Each side of a robot's upper arm has a shallow open pocket that must be closed to IP40, with the same part on both sides. The pocket's flat rim follows two arcs and their tangents: 74.6 mm radius about the elbow axis, the datum, and 54.1 mm about a point 182 mm below it. M4 threads lie at (0, 63), (±63.5, -18), (±51, -133) and (0, -226.5) mm. On one side a belt drive stands 0.5 mm above the rim, at a pulley 42 mm across and 177.4 mm below the elbow axis; on the other, moving cables stand 1 mm above it, within 33 mm of the centre line and from the axis to 70 mm below it. Users also want to clamp their own cables here, on three pairs of M4 threads 30 mm apart: one pair across the top and one along each edge. At two an arm, 1,600 are needed a year.

Threaded points, screw wells and a hollow underside in one light piece suit injection moulding, in PC-ABS. The outline is mirror symmetrical, so one mould serves both sides. It stays 0.4 mm inside the rim, to hide small mismatches.

The cover is 4.5 mm high with a 2.5 mm skin. That leaves 2 mm underneath, enough for cables 1 mm proud. The plastic round the screws and inserts reaches down to the rim, but stands over 10 mm to the side of the cables and the pulley. Each of the six screw wells has a 2.3 mm floor, so a 2.2 mm button head ends flush.

A 6 mm brass insert would not fit in 4.5 mm. The user's points therefore stand on pads raised by 3 mm: 7.5 mm in all takes the insert, sunk 0.3 mm, over a 1.2 mm floor. The pads are cored out between their inserts, to avoid thick plastic and sink marks. The side walls have 3° of draft.

Under the cover, the plastic round the five screw wells below the elbow axis would by itself stop 0.02 to 0.7 mm short of the side wall, and mould steel that thin would break. A web 7 mm wide, from the skin down to the rim, therefore fills each gap. The steel beside the webs is 2 mm high and at least 1 mm thick.

The part in CadQuery (millimetres):

```python
"""Arm cover."""

import math
import cadquery as cq

WELL_DRAFT = 0.6
SKIN = 2.5  # wall of the cover
CLEAR = {2.5: 2.9, 3: 3.4, 4: 4.5, 5: 5.5, 6: 6.6, 8: 9, 10: 11}


def top(z):
    return cq.Workplane("XY", origin=(0, 0, z))


def under(z, x=0, y=0):
    return cq.Workplane(cq.Plane((x, y, z), (-1, 0, 0), (0, 0, -1)))


def pairs(*spots):
    """Each spot and its mirror image, left and right."""
    return tuple((side * x, y) for x, y in spots for side in ((-1, 1) if x else (1,)))


def placed(body, spots):
    """Copies of a body at (x, y, angle)."""
    copies = cq.Workplane("XY")
    for x, y, a in spots:
        copies = copies.add(body.rotate((0, 0, 0), (0, 0, 1), a).translate((x, y, 0)))
    return copies


def teardrop(z, big, small, drop):
    """Two circles and their tangents: the big one at the origin, the small one drop below it."""
    sin = (big - small) / drop
    cos = math.sqrt(1 - sin * sin)
    a, b = (big * cos, -big * sin), (small * cos, -drop - small * sin)
    return (
        top(z)
        .moveTo(*a)
        .threePointArc((0, big), (-a[0], a[1]))
        .lineTo(-b[0], b[1])
        .threePointArc((0, -drop - small), b)
        .close()
    )


WELL, WELL_FLOOR = 8.4, 3  # room for a screw's head, and the usual plastic under it, which ARM_COVER_FLOOR replaces here
WELL_WALL = 1.8  # plastic round the screw wells
LUG, LUG_HEIGHT, LUG_SPAN = 12, 3, 30  # raised bosses for the user's cable clamps
INSERT_D = 5
INSERT_LENGTH = 6
INSERT_SUNK = 0.3
INSERT_BOSS = 9
INSERT_FLOOR = 1.2


def wells(spots, height, wall=0, floor=WELL_FLOOR):
    """Screw wells at (x, y, angle). With a wall: the plastic round them."""
    d = WELL + 2 * wall + 2 * (height - floor) * math.tan(math.radians(WELL_DRAFT))
    well = under(height).circle(d / 2).extrude(height + 1 if wall else height - floor, taper=WELL_DRAFT)
    return placed(well, spots)


def lug_spots(lugs):
    return [
        (x + side * LUG_SPAN / 2 * math.cos(math.radians(a)), y + side * LUG_SPAN / 2 * math.sin(math.radians(a)), 0)
        for x, y, a in lugs
        for side in (-1, 1)
    ]


FORK_DROP = 182
ARM_COVER_SCREWS = pairs((0, 63), (63.5, -18), (51, -133), (0, -226.5))
ARM_COVER, ARM_COVER_DEPTH, ARM_COVER_FLOOR, ARM_LUGS = (74.2, 53.7), 4.5, 2.3, ((0, 46, 0), (-47.8, -99, 95.5), (47.8, -99, 84.5))
ARM_WELLS = [(x, z, 0) for x, z in ARM_COVER_SCREWS]
WEB_REACH, WEB = 10, 7  # webs between the lower wells and the side wall: length from the well's middle, and width
ARM_WEBS = [(x, z, 270 if x == 0 else -6.5 if x > 0 else 186.5) for x, z in ARM_COVER_SCREWS[1:]]  # each square to the wall

LUG_TOP = ARM_COVER_DEPTH + LUG_HEIGHT
INSERTS = lug_spots(ARM_LUGS)


def arm_webs():
    """They fill gaps that would leave the mould's steel too thin."""
    web = under(ARM_COVER_DEPTH, WEB_REACH / 2).rect(WEB_REACH, WEB).extrude(ARM_COVER_DEPTH + 2, taper=WELL_DRAFT)
    return placed(web, ARM_WEBS)


def arm_cover_outside():
    lug_pad = (
        top(ARM_COVER_DEPTH - 1)
        .slot2D(LUG_SPAN + LUG, LUG)
        .extrude(LUG_HEIGHT + 1, taper=8)
        .faces(">Z")
        .edges()
        .fillet(1.2)
    )
    lug_hole = under(LUG_TOP).circle(INSERT_D / 2).extrude(INSERT_SUNK + INSERT_LENGTH)
    return (
        teardrop(0, *ARM_COVER, FORK_DROP)
        .extrude(ARM_COVER_DEPTH, taper=3)
        .faces(">Z")
        .edges()
        .fillet(2.6)
        .union(placed(lug_pad, ARM_LUGS))
        .cut(wells(ARM_WELLS, ARM_COVER_DEPTH + 1, floor=ARM_COVER_FLOOR))
        .cut(placed(lug_hole, INSERTS))
    )


def make_arm_cover():
    # The plastic round the inserts, inside the cover
    lug_boss = under(LUG_TOP).circle(INSERT_BOSS / 2).extrude(INSERT_SUNK + INSERT_LENGTH + INSERT_FLOOR, taper=1)
    room = (
        teardrop(-1, ARM_COVER[0] - SKIN, ARM_COVER[1] - SKIN, FORK_DROP)
        .extrude(ARM_COVER_DEPTH - SKIN + 1, taper=3)
        .cut(wells(ARM_WELLS, ARM_COVER_DEPTH, WELL_WALL))
        .cut(placed(lug_boss, INSERTS))
        .cut(arm_webs())
    )
    screw_holes = top(-6).pushPoints(ARM_COVER_SCREWS).circle(CLEAR[4] / 2).extrude(6 + WELL_FLOOR)
    # Cores the pads out between their holes
    lug_hollow = (
        top(ARM_COVER_DEPTH - SKIN - 1)
        .slot2D(LUG_SPAN - INSERT_BOSS - 1, LUG - 2 * SKIN)
        .extrude(LUG_HEIGHT + 1, taper=5)
    )
    return arm_cover_outside().cut(room).cut(screw_holes).cut(placed(lug_hollow, ARM_LUGS))


result = make_arm_cover()
```
